Air from a dryer's heater enters a changeover valve from below, across a flexible fabric belt. The part to design is the short branch on the valve that the belt grips.

- All distances are from the valve's axis, along the branch, which meets that axis squarely.
- Valve body: a cylinder 356 mm outside, with a 96 mm hole for this branch.
- Heater's tube: 102 mm outside, in line with the branch, ending at 226 mm.
- Between the two tubes at least 20 mm must stay open for growth and misalignment.
- Belt: for 102 mm tube, reaching from 181 to 251 mm. Its clamp on this side is 12 mm wide, centred at 194 mm.
- Air: up to 270 °C, 300 °C at the cut-out, and 14 kPa.
- One per machine, 25 machines a year.

One end of this branch must follow a 356 mm cylinder and the other must be a plain round end for a belt. I cut both edges by laser in a flat 2 mm blank, then roll it and weld the seam. The saddle curve thus comes out of the flat cut, with no notching of a finished tube.

- **Diameter:** 102 mm outside, the same as the heater's tube, so one belt fits both. The 98 mm bore is wider than the body's 96 mm hole, so the saddle edge stands on metal all round.
- **Length:** the end lies at 204 mm. That leaves a gap of 226 − 204 = 22 mm. The clamp covers 188 to 200 mm, so it sits wholly on the tube, 4 mm from its end.

From the body the branch stands out only 26 mm at the shortest place.

S235 bears the 300 °C. Pressure asks little of it: 0.014 × 50 ÷ 2 = 0.35 MPa.

The model, in CadQuery:

```python
"""Diverter hot port."""

import cadquery as cq

REGEN_D = 102
DUCT_T = 2
VALVE_D = 356
VALVE_FACE = 206

d = REGEN_D
shell_d = VALVE_D
end = VALVE_FACE - DUCT_T

mandrel = (
    cq.Workplane("XY")
    .circle(d / 2 - DUCT_T)
    .extrude(end)
    .cut(cq.Workplane("YZ").circle(shell_d / 2).extrude(d, both=True))
)
skin = mandrel.faces("%CYLINDER").faces(">Z").val()
stub = skin.thicken(DUCT_T)

result = cq.Workplane(obj=stub)
```
